A rover's fold-down solar panel is a sandwich on 6 mm rigid foam. You are designing the skin on its back, and your outline sets that of the foam and the other skin.

On the other side sits a solar module of 596 x 368 mm, with a rest post 20 mm across beyond each of its ends. The near side of a mast is 340 mm from the panel's middle, measured lengthwise, and must stay clear.

Two hinges bolt on through your skin into metal blocks in the foam. Their centres are 188 mm to each side of the middle and 168 below it. Each has four M4 screws, 32 mm apart along the panel and 20 across. Held level by its hinges, the panel weighs on them with 5.4 N m. People carry and knock it. We build two a year.

Strength asks almost nothing of this skin. With the skins' middles 7 mm apart, 5.4 N m puts 770 N into the skin. Even if only the 32 mm between the screws of each hinge carried it, that would be 12 MPa at 1 mm thickness. The thickness is there for knocks and handling, and at 1 mm of 5052 the sheet weighs 0.7 kg.

The outline comes from what sits on the other face. At 656 mm long, it leaves 30 mm beyond each end of the module for a 20 mm post, and still passes the mast with 12 mm to spare. At 398 mm high there are 30 mm to share above and below the module. The corners have a 6 mm radius so they do not catch hands.

It is a flat laser-cut blank. The only holes are eight of 4.5 mm for the hinge screws, which thread into the blocks behind.

The part in FreeCAD (millimetres):

```python
"""Outer skin."""

import FreeCAD as App
import Part
from FreeCAD import Vector

CLEAR = {3: 3.4, 4: 4.5, 5: 5.5, 6: 6.6, 8: 9}
PANEL_L = 656
PANEL_H = 398
PANEL_GAP = 14
PANEL_CORNER = 6
HINGE_SPAN = 376
SKIN = 1
LEAF_FROM = 26
LEAF_TO = 64
INSERT_UP = (LEAF_FROM + LEAF_TO) / 2
INSERT_HOLES = [(x, y) for x in (-16, 16) for y in (-10, 10)]
PANEL_MID = PANEL_GAP + PANEL_H / 2
PANEL_INSERTS = [(s * HINGE_SPAN / 2, INSERT_UP - PANEL_MID) for s in (-1, 1)]
PANEL_SCREWS = [(x + u, y + v) for x, y in PANEL_INSERTS for u, v in INSERT_HOLES]
length = PANEL_L
width = PANEL_H
t = SKIN
holes = [(PANEL_SCREWS, CLEAR[4])]
corner = PANEL_CORNER

sheet = Part.makeBox(length, width, t, Vector(-length / 2, -width / 2, 0))
sheet = sheet.makeFillet(corner, [e for e in sheet.Edges if e.BoundBox.ZLength > t / 2])
for points, d in holes:
    sheet = sheet.cut([Part.makeCylinder(d / 2, t + 2, Vector(x, y, -1)) for x, y in points])

result = sheet
Part.show(result)
```
